A screw-in needle sets how fast trapped air leaves a cylinder's cushion, at up to about 1 MPa. It needs fine control and must hold its setting under vibration.

The hole in the housing, measured outward from the seat's edge:
- seat: 3 mm bore, below zero
- air chamber: 9 mm across, 0.5 to 4 mm
- thread: M7 x 0.75, 4 to 9.5 mm
- smooth bore: 12 mm, 9.5 to 15.5 mm, with a lead-in over the last 0.4 mm
- fixed washer at 15.5 mm with a 4.5 mm hole, which keeps the needle in

A 10 x 1 O-ring seals it in the smooth bore at every setting. Fitters use a 3 mm hexagon key through the washer. Quantity: 4,000 a year.

Fine control comes from a slender tip. It tapers from 3 mm at the seat to 2.2 mm over 2.7 mm. One turn lifts it 0.75 mm and opens only about 1 mm².

The needle is 12.8 mm long above the seat, so it can rise 2.7 mm, or 3.6 turns, before its head meets the washer. Shut, the head stays 0.3 mm off the bore's floor, so the cone seats first.

The head is 11.85 mm across. Its 10.4 mm groove squeezes the 1 mm O-ring by a fifth. That seals, and the friction holds the setting. Fully open, the groove ends at 14.7 mm, still short of the lead-in.

The key socket is 4 mm deep. Head and shank are cold headed in C10C, the thread is rolled, and the groove is cut afterward. That wastes little steel on a head much wider than its shank.

The model, in FreeCAD:

```python
"""Cushion needle."""

import math

import FreeCAD as App
import Part
from FreeCAD import Vector

CUSHION_ORIFICE = 3
CUSHION_TIP = (2.2, 2.7)
NEEDLE_BORE = 12
NEEDLE_THREAD = 7
NEEDLE_L, NEEDLE_CONE_Z, NEEDLE_STEM_D, NEEDLE_STEM_L, NEEDLE_THREAD_Z = 12.8, 0.6, 5.6, 1.7, 2.4
NEEDLE_D, NEEDLE_HEAD_L, NEEDLE_KEY, NEEDLE_KEY_DEPTH = 11.85, 3, 3, 4
NEEDLE_GROOVE_D, NEEDLE_GROOVE_W, NEEDLE_RELIEF_D, NEEDLE_RELIEF_W = 10.4, 1.4, 6, 1
NEEDLE_GROOVE_Z, NEEDLE_RELIEF_Z = NEEDLE_L - NEEDLE_HEAD_L / 2, NEEDLE_L - NEEDLE_HEAD_L - NEEDLE_RELIEF_W


def half_section(*corners):
    """The half section of a round piece, from (diameter, z) corners."""
    points = [Vector(d / 2, 0, z) for d, z in corners]
    return Part.Face(Part.makePolygon(points + points[:1]))


def groove_section(root, outside, z, width):
    return half_section((root, z), (outside, z), (outside, z + width), (root, z + width))


def needle_outline(orifice, tip, thread_d):
    """From the tip to the head; the cone meets the seat's edge at z = 0."""
    (tip_d, tip_l), under_head = tip, NEEDLE_L - NEEDLE_HEAD_L
    return [
        (0, -tip_l), (tip_d, -tip_l), (orifice + (orifice - tip_d) * NEEDLE_CONE_Z / tip_l, NEEDLE_CONE_Z),
        (NEEDLE_STEM_D, NEEDLE_STEM_L), (thread_d, NEEDLE_THREAD_Z), (thread_d, under_head), (NEEDLE_D, under_head),
        (NEEDLE_D, NEEDLE_L), (0, NEEDLE_L)]


NEEDLE_GROOVES = [
    (NEEDLE_RELIEF_D, NEEDLE_RELIEF_Z, NEEDLE_RELIEF_W), (NEEDLE_GROOVE_D, NEEDLE_GROOVE_Z - NEEDLE_GROOVE_W / 2, NEEDLE_GROOVE_W)]
orifice = CUSHION_ORIFICE
tip = CUSHION_TIP

stem = half_section(*needle_outline(orifice, tip, NEEDLE_THREAD)).revolve(Vector(0, 0, 0), Vector(0, 0, 1), 360)
for d, z, width in NEEDLE_GROOVES:
    groove = groove_section(d, NEEDLE_BORE, z, width).revolve(Vector(0, 0, 0), Vector(0, 0, 1), 360)
    stem = stem.cut(groove)

key_r = NEEDLE_KEY / 2 / math.cos(math.pi / 6)
corners = [
    Vector(key_r * math.cos(i * math.pi / 3), key_r * math.sin(i * math.pi / 3), NEEDLE_L) for i in range(6)]
key = Part.Face(Part.makePolygon(corners + corners[:1])).extrude(Vector(0, 0, -NEEDLE_KEY_DEPTH))
stem = stem.cut(key).removeSplitter()

result = stem
Part.show(result)
```
